This is the base of a toy car's drive unit. It holds the motor, guides the upright drive shaft, and carries the nose on a swivelling turret.

Datum: the shaft's axis and the deck's top; u runs along the motor toward its shaft.

- Deck holes, 2.6 mm, at (−12, 24.5), (−26, −2.5) and (4, −21.3). A 34 mm hole, centred at (−3.2, 2.5), lets the turret through.
- Turret: shoulder 6.6 mm across, bearing upward at height 1; above it a spigot 4.8 × 2.3 mm. It turns endlessly.
- Shaft: 2.8 mm. A gear, 18 mm across, has its hub's underside at 9.9.
- Motor: 20.1 mm across, 15.1 over its level flats, axis at v 11, height 11.4. Its bosses, 6.15 mm, stand on end faces at u −9.5 and −34.6.
- Top plate: underside at 19.2, with sockets 4.4 mm wide whose floors lie at 18.8, once the plate is screwed down, over (−12, 24.5), (−26, −2.5) and (0, −12), and 2.2 mm holes.
- Tapping screws: 2 × 6 mm down through the plate, and 2.2 × 8 mm up through the deck, which is 2.5 mm thick.

Load: 30 N down, with 18 N sideways at the floor, 20 mm below the deck's top. 30,000 a year.

So many seats in one piece call for a moulding. ABS keeps its size and takes tapping screws. The mould parts at the flat underside, and the tall walls have 0.7° of draft.

The floor is 1.5 mm thick inside a rim 2.8 mm high. Two notched walls, 1.4 mm thick, take the motor's bosses on round floors, with flared mouths so that it drops in from above.

Three posts, 4.2 mm at the top, rise into the plate's sockets. Two of them stand over deck holes, so each takes one screw from above and one from below. The third deck screw has an ear of its own. Feet of 1 mm keep the rest of the underside off the deck.

The shaft's bore is 2.95 mm over about 6 mm, and ends 0.25 mm short of the gear's hub. Below it a 5 mm seat takes the spigot. The turret's shoulder bears on a ring of about 9.6 mm² outside the lead-in: 30 N gives 3 MPa. Ribs tie the bearing to the rim, and gussets brace the front and side posts.

CAD program (build123d, mm):

```python
"""Lower frame. x is u and y is v; z = 0 is the underside between the feet, 1 mm above the deck's top."""

import math
from build123d import *

UP = Align.CENTER, Align.CENTER, Align.MIN
DOWN = Align.CENTER, Align.CENTER, Align.MAX
DRAFT = 0.7  # degrees, on mouldings
LEAD_IN = 0.3
FLOAT = 0.25
JOURNAL, JOURNAL_PLAY = 2.8, 0.15  # the upright shaft below its worm wheel, where it carries the turret in bending
MODULE = 0.5
WORM_D = 6
WHEEL_TEETH = 34
WHEEL_HUB_BELOW = 1.6
CAN_L = 20
CAP_L = 5.1
MOTOR_BOSS_D = 6.15
STANDOFF = 1
MOTOR_U = -9.5
MOTOR_V = MODULE * WHEEL_TEETH / 2 + WORM_D / 2 - MODULE
MOTOR_BACK_U = MOTOR_U - CAN_L - CAP_L
FLOOR, RIM_W, RIM_H = 1.5, 1.1, 2.8
BAY_H = 15.4  # between the bed and the top plate: room for the thickest can of the 130 size
MOTOR_Z = RIM_H + BAY_H / 2
DISC_D = 17
NOSE_U, NOSE_V = 0.8, 15.3
BED_W = 17
POST_FRONT, POST_SIDE, POST_REAR = (-12, 24.5), (0, -12), (-26, -2.5)
POSTS = [POST_FRONT, POST_SIDE, POST_REAR]
POST_D, GUSSET_L = 4.2, 3.8
FOOT_D, FOOT_H, FLANGE_D, FLANGE_H = 6, 3.8, 6.8, 1.3
EAR, EAR_BOSS_D, EAR_H = (4, -21.3), 4.2, 6.3
FEET = [POST_FRONT, POST_REAR, EAR]
BRACE_H, BRACE_L, BRACE_T, BRACE_ANGLE = 4.5, 5.6, 2, -58
CRADLE_T, CRADLE_W, CRADLE_H, NOTCH_D = 1.4, 9.4, 12.5, MOTOR_BOSS_D + 0.15
CRADLE_BACK_U = MOTOR_BACK_U - 0.2 - CRADLE_T / 2
BED_BACK_U = CRADLE_BACK_U - CRADLE_T / 2 - 0.1
BEARING_D = 4.8
PLATE_Z = RIM_H + BAY_H
CUP_H = 2
SOCKET_H = 1.6
POST_H = PLATE_Z - CUP_H + SOCKET_H
SCREW_L = 6
FOOT_PILOT_D = 1.8
PILOT_D = 1.6
SPIGOT_D, SPIGOT_H = 4.8, 2.3


def lean(height, draft=DRAFT):
    """What the draft adds to a wall over this height."""
    return height * math.tan(math.radians(draft))


def bore_profile(d, z0, z1, lead=LEAD_IN):
    """Half the section of a bore along z, with a lead-in at each end."""
    r = d / 2
    with BuildSketch(Plane.XZ) as profile:
        Polygon((0, z0), (r + lead, z0), (r, z0 + lead), (r, z1 - lead), (r + lead, z1), (0, z1), align=None)
    return profile.sketch


def hole(d, mouth, end, draft=False):
    """The room of a hole along z, with a lead-in at its mouth."""
    r, depth = d / 2, end - mouth
    with BuildPart() as room:
        with BuildSketch(Plane.XZ):
            Polygon((0, mouth), (r + LEAD_IN, mouth), (r, mouth + math.copysign(LEAD_IN, depth)), (r - lean(abs(depth)) * draft, end), (0, end), align=None)
        revolve(axis=Axis.Z)
    return room.part


bearing_h = MOTOR_Z - WHEEL_HUB_BELOW - FLOAT
reach = Vector(EAR) - Vector(POST_SIDE)
with BuildSketch() as plan:
    Circle(DISC_D / 2)
    Polygon((NOSE_U, MOTOR_V - BED_W / 2), (NOSE_U, NOSE_V), (POST_FRONT[0] + 2, POST_FRONT[1] + 1.5), (POST_FRONT[0] - 2.5, POST_FRONT[1]),
            (POST_FRONT[0] - 2.5, MOTOR_V + BED_W / 2), (BED_BACK_U, MOTOR_V + BED_W / 2), (BED_BACK_U, MOTOR_V - BED_W / 2), align=None)
    for u, v in (POST_SIDE, POST_REAR):
        with Locations((u, v)):
            Rectangle(FOOT_D - 0.4, MOTOR_V - v - BED_W / 2 + 1, align=(Align.CENTER, Align.MIN))
    SlotCenterPoint((Vector(EAR) + Vector(POST_SIDE)) / 2, EAR, FOOT_D - 0.4)
with BuildSketch() as pocket:
    offset(plan.sketch, -RIM_W, kind=Kind.INTERSECTION)
    # Two ribs are left standing under the motor's lower flat
    with Locations((POST_FRONT[0] - 2.5 + RIM_W / 2, MOTOR_V), (POST_REAR[0], MOTOR_V)):
        Rectangle(RIM_W, 2 * BED_W, mode=Mode.SUBTRACT)
with BuildPart() as frame:
    extrude(plan.sketch, RIM_H)
    extrude(Pos(0, 0, FLOOR) * pocket.sketch, RIM_H, dir=(0, 0, 1), mode=Mode.SUBTRACT)
    # A notched wall for each of the motor's bosses
    with BuildSketch():
        with Locations((MOTOR_U + CRADLE_T / 2, MOTOR_V), (CRADLE_BACK_U, MOTOR_V)):
            Rectangle(CRADLE_T, CRADLE_W)
    extrude(amount=CRADLE_H, taper=DRAFT)
    with BuildSketch(Plane.YZ.offset(BED_BACK_U)):
        with Locations((MOTOR_V, MOTOR_Z + MOTOR_BOSS_D / 2)):
            SlotCenterToCenter(MOTOR_BOSS_D, NOTCH_D, rotation=90)
        with Locations((MOTOR_V, CRADLE_H)):
            Trapezoid(NOTCH_D + 2 * LEAD_IN, 2 * LEAD_IN, 60, rotation=180, align=(Align.CENTER, Align.MIN))
    extrude(amount=MOTOR_U + CRADLE_T - BED_BACK_U, mode=Mode.SUBTRACT)
    # Bearing of the upright shaft, ribbed to the rim. Taller ribs brace the side post and the front post
    Cone(BEARING_D / 2, BEARING_D / 2 - lean(bearing_h), bearing_h, align=UP)
    Cone(SPIGOT_D / 2 + RIM_W, SPIGOT_D / 2 + RIM_W - lean(FOOT_H), FOOT_H, align=UP)
    with PolarLocations(DISC_D / 4, 4):
        Box(DISC_D / 2 - RIM_W, RIM_W, RIM_H, align=UP)
    with BuildSketch():
        Rectangle(RIM_W + 0.1, -POST_SIDE[1], align=(Align.CENTER, Align.MAX))
    extrude(amount=BRACE_H, taper=DRAFT)
    with BuildSketch():
        with Locations((MOTOR_U + CRADLE_T / 2, MOTOR_V)):
            Rectangle(CRADLE_T, POST_FRONT[1] - MOTOR_V - 0.5, align=(Align.CENTER, Align.MIN))
    extrude(amount=BRACE_H, taper=DRAFT)
    with BuildSketch():
        with Locations(Location(POST_FRONT, BRACE_ANGLE)):
            Rectangle(BRACE_L, BRACE_T, align=(Align.MIN, Align.CENTER))
    extrude(amount=BRACE_H + 0.5, taper=DRAFT)
    # Posts, feet and the mounting ear, and gussets at the side post and the front post
    with Locations(*POSTS):
        Cone(POST_D / 2 + lean(POST_H), POST_D / 2, POST_H, align=UP)
    chamfer(frame.edges().group_by(Axis.Z)[-1], LEAD_IN)
    with Locations(*FEET):
        Cone(FOOT_D / 2 - lean(STANDOFF), FOOT_D / 2, STANDOFF, align=DOWN)
        Cone(FOOT_D / 2, FOOT_D / 2 - lean(FOOT_H), FOOT_H, align=UP)
        Cone(FLANGE_D / 2, FLANGE_D / 2 - lean(FLANGE_H), FLANGE_H, align=UP)
    with Locations(EAR):
        Cone(EAR_BOSS_D / 2 + lean(EAR_H), EAR_BOSS_D / 2, EAR_H, align=UP)
    for post, way, top in ((POST_SIDE, reach, MOTOR_Z), (POST_FRONT, Vector(0, -GUSSET_L), PLATE_Z - CUP_H)):
        for z, length, thick in ((FLOOR, way.length, RIM_W + 2 * lean(top)), (top, POST_D / 2 - 0.2, RIM_W)):
            with BuildSketch(Plane((*post, z), x_dir=way, z_dir=(0, 0, 1))):
                Rectangle(length, thick, align=(Align.MIN, Align.CENTER))
        loft(ruled=True)
    # Bores: pilot holes from above and from below, and the seat of the turret's neck
    with Locations(*POSTS):
        add(hole(PILOT_D + 0.1, POST_H, POST_H - SCREW_L, draft=True), mode=Mode.SUBTRACT)
        add(hole(FOOT_PILOT_D, -STANDOFF, POST_H - SCREW_L, draft=True), mode=Mode.SUBTRACT)
    with Locations(EAR):
        add(hole(FOOT_PILOT_D, -STANDOFF, EAR_H - 1, draft=True), mode=Mode.SUBTRACT)
        add(hole(FOOT_PILOT_D, EAR_H, EAR_H - 1), mode=Mode.SUBTRACT)
    revolve(bore_profile(JOURNAL + JOURNAL_PLAY, SPIGOT_H + 0.2, bearing_h + LEAD_IN), Axis.Z, mode=Mode.SUBTRACT)
    add(hole(SPIGOT_D + 0.2, 0, SPIGOT_H + 0.2), mode=Mode.SUBTRACT)

result = frame.part
```
